- Lets a user see and touch a screen, and see four 5 mm lamps, through the cover of an outdoor inverter, and keeps water out to IP65.
- Datum: the screen's centre; depth counts inward from the cover's outer face.
- The cover is 2 mm sheet. Its openings: 80.6×54.6 mm, R1.5, round the datum, and four 6.1 mm holes 36 mm above it at x ±11.25 and ±33.75. The visible faces should lie flush with the cover.
- The touch glass, 75×49 mm, has its face 2.2 mm deep. A clear gel pad, 1 mm thick, must be squeezed to 0.7 mm between glass and window.
- Room behind the cover: the screen's frame begins 4 mm deep, a key's opening 32.5 mm below the datum, and 4.2 mm posts stand at x ±54.
- Fingers press on it; from -25 °C.
- 20,000 a year.

One moulding closes all five openings, so there is one bond line to keep tight instead of five. It is clear polycarbonate, which stays tough in the cold when a finger or tool knocks it.

A rim 94×75 mm and 1.5 mm thick is bonded behind the cover. From it the 80×54 mm pane and four 5.5 mm lenses rise 2 mm, flush with the cover's face, with 0.3 mm of play all round. The fillet at their foot is also 0.3 mm, so it fits in that gap and the rim lies flat. Below the pane the rim reaches only 5 mm, because the key's opening begins 0.5 mm further on.

Left solid, the pane would be 3.5 mm thick. A 77×51 mm recess from behind brings it to 1.5 mm, so the touch glass can enter and stand 0.7 mm from it, as the gel needs. Small recesses thin the lenses likewise, which keeps the walls near 1.5 mm throughout. Draft of 2° lets it leave a plain two-plate mould.

The model, in build123d:

```python
"""Window. A clear moulding bonded behind the cover; its pane and four lenses come up flush with the cover's face.

The origin is the screen's centre on the cover's inner face, 2 mm behind the outer one; z points out toward the viewer.
SCREEN_Z, LAMP_Z and KEY_Z are heights above the lower edge of the inverter's covers.
"""

from build123d import *

SHEET = 2  # thickness of the cover
SCREEN_W, SCREEN_H, SCREEN_Z = 80, 54, 376
LAMP_D, LAMP_PITCH, LAMP_Z = 5.5, 22.5, 412
LAMPS = [((k - 1.5) * LAMP_PITCH, LAMP_Z) for k in range(4)]
KEY_Z = 323.5
KEYS = {"escape": (-23, KEY_Z), "up": (0, KEY_Z + 13), "down": (0, KEY_Z - 13), "enter": (23, KEY_Z)}
SCREEN_R = 1.5
COVER_PLAY = 0.6
KEY_OPENING = 14
PANE_T = 1.5


def about(origin, places):
    return [(place[0] - origin[0], place[1] - origin[1]) for place in places]


def level(part, z):
    """The largest flat face at that height."""
    return part.faces().filter_by(Plane.XY).filter_by_position(Axis.Z, z - 0.01, z + 0.01).sort_by(SortBy.AREA)[-1]


def roots(part, z):
    """The edges at which bosses and ribs rise from that face."""
    return level(part, z).inner_wires().edges()


wall, border = PANE_T, 7
low, high = KEYS["up"][1] + (KEY_OPENING + 1) / 2 - SCREEN_Z, LAMP_Z - SCREEN_Z + border
with BuildPart() as window:
    with BuildSketch(Plane.XY.offset(-wall)):
        with Locations((0, (low + high) / 2)):
            RectangleRounded(SCREEN_W + 2 * border, high - low, 3)
    extrude(amount=wall, taper=2)
    with BuildSketch():
        RectangleRounded(SCREEN_W, SCREEN_H, SCREEN_R)
        with Locations(*about((0, SCREEN_Z), LAMPS)):
            Circle(LAMP_D / 2)
    extrude(amount=SHEET, taper=2)
    fillet(roots(window.part, 0), COVER_PLAY / 2)
    with BuildSketch(Plane.XY.offset(-wall)):
        RectangleRounded(SCREEN_W - 2 * wall, SCREEN_H - 2 * wall, 0.8)
        with Locations(*about((0, SCREEN_Z), LAMPS)):
            Circle(LAMP_D / 2 - wall)
    extrude(amount=SHEET, taper=2, mode=Mode.SUBTRACT)
    fillet(window.edges(Select.LAST).group_by(Axis.Z)[-1], 0.5)

result = window.part
```
